Datum: the arm tube's axis at the middle of this part; x outward, y sideways, z up.

- Job: holds the inner end of a drone's arm between two decks and passes the arm's bending into them.
- Arm tube: 50 mm outside, entering from +x, with 4.9 mm holes in both sides at x = 0.
- Decks: facing surfaces at z = ±28, the lower 2 mm thick and the upper 3 mm. Both have reamed 18 mm holes at x = -28 and x = 8, y = 0, and 5.5 mm holes at (±30, ±30).
- Leads leave the tube towards -x through a rubber grommet 3 mm thick, made for a 44 mm hole.
- Load: 520 N upward, 942 mm out from the datum.
- Outdoors; light weight matters.
- 400 a year.

The load makes 520 x 0.942 = 490 N m. Across the decks that is a couple of about 8.6 kN, too much for the friction of four M5 bolts. So the block has round keys, 17.95 mm across and 1.4 mm high, that drop into the decks' 18 mm holes. Each takes 4.3 kN on about 18 mm², or 240 MPa. That is close to yield for 6061-T6, so both must bear; hence the small play.

It is milled from solid, 76 x 72 x 56 mm without the keys. The tube is bonded in a 50.2 mm bore, 73 mm deep, against a 3 mm lip whose 44 mm hole seats the grommet. Rivet holes enter from the sides, level with the axis, where lift stresses the tube least.

To save weight the flanks are waisted to 56 mm between the bolts, which leaves 2.9 mm beside the bore, and four 8 mm holes run lengthwise through the corners.

The part in build123d (millimetres):

```python
"""Root block."""

from build123d import *

X = Vector(1, 0, 0)
Y = Vector(0, 1, 0)
SIDES = (1, -1)
CLEAR = {3: 3.4, 4: 4.5, 5: 5.5, 6: 6.6, 8: 9}
LEAD_IN = 0.5
ARM_D = 50
BOND_PLAY = 0.2
RIVET_HOLE = 4.9
SLEEVE_R = 28
BLOCK_H, BLOCK_W, BLOCK_L, BLOCK_LIP, BLOCK_WAIST, BLOCK_BOLTS = 56, 72, 76, 3, 40, 60
ROOT_PASSAGE, BLOCK_HOLE = 44, (22.2, 8)  # for the leads; place and size of the four holes that lighten a block
KEY_D, KEY_X, KEY_H, KEY_PLAY, KEY_EDGE = 18, (-28, 8), 1.4, 0.05, 0.4  # round keys on a block pass the arm's moment into the decks, so that these only need bolts


def facing(at, along):
    """The place of a part whose own z points along that way."""
    return Location(Plane(Vector(at), z_dir=Vector(along)))


def outline(corners, plane=Plane.XY):
    """A face through corners (u, v), or (u, v, radius) where one is rounded."""
    with BuildSketch() as flat:
        Polygon(*[c[:2] for c in corners], align=None)
        for c in corners:
            if len(c) > 2:
                fillet(flat.vertices().sort_by_distance(c[:2])[0], c[2])
    face = flat.face()
    return plane * (face if face.normal_at().Z > 0 else -face)


def turned(corners):
    """The solid of a profile of corners (radius, z) about Z."""
    with BuildPart() as solid:
        revolve(outline(corners, Plane.XZ), axis=Axis.Z)
    return solid.part


def drill(at, along, d, depth, lead=0.0):
    """Cuts a hole from a point on a face, with a 45 degree lead-in if one is asked for."""
    mouth = [(0, -0.3), (d / 2 + lead, -0.3), (d / 2 + lead, 0), (d / 2, lead)] if lead else [(0, 0), (d / 2, 0)]
    add(facing(at, along) * turned([*mouth, (d / 2, depth), (0, depth)]), mode=Mode.SUBTRACT)


BLOCK_HOLES = [(BLOCK_L / 2, s * BLOCK_HOLE[0], t * BLOCK_HOLE[0]) for s in SIDES for t in SIDES]

with BuildPart() as block:
    with BuildSketch():
        RectangleRounded(BLOCK_L, BLOCK_W, 5)
        with GridLocations(0, 2 * SLEEVE_R + 20, 1, 2):
            RectangleRounded(BLOCK_WAIST, 20, 8.5, mode=Mode.SUBTRACT)
        with GridLocations(BLOCK_BOLTS, BLOCK_BOLTS, 2, 2):
            Circle(CLEAR[5] / 2, mode=Mode.SUBTRACT)
    extrude(amount=BLOCK_H / 2, both=True)
    r, top = (KEY_D - KEY_PLAY) / 2, BLOCK_H / 2 + KEY_H
    with Locations(*[(x, 0) for x in KEY_X]):
        add(turned([(0, -top), (r - KEY_EDGE, -top), (r, KEY_EDGE - top), (r, top - KEY_EDGE), (r - KEY_EDGE, top), (0, top)]))
    drill((BLOCK_L / 2, 0, 0), -X, ARM_D + BOND_PLAY, BLOCK_L - BLOCK_LIP, LEAD_IN)
    drill((-BLOCK_L / 2, 0, 0), X, ROOT_PASSAGE, BLOCK_L)
    for at in BLOCK_HOLES:
        drill(at, -X, BLOCK_HOLE[1], BLOCK_L)
    drill((0, -SLEEVE_R, 0), Y, RIVET_HOLE, 2 * SLEEVE_R)

result = block.part
```
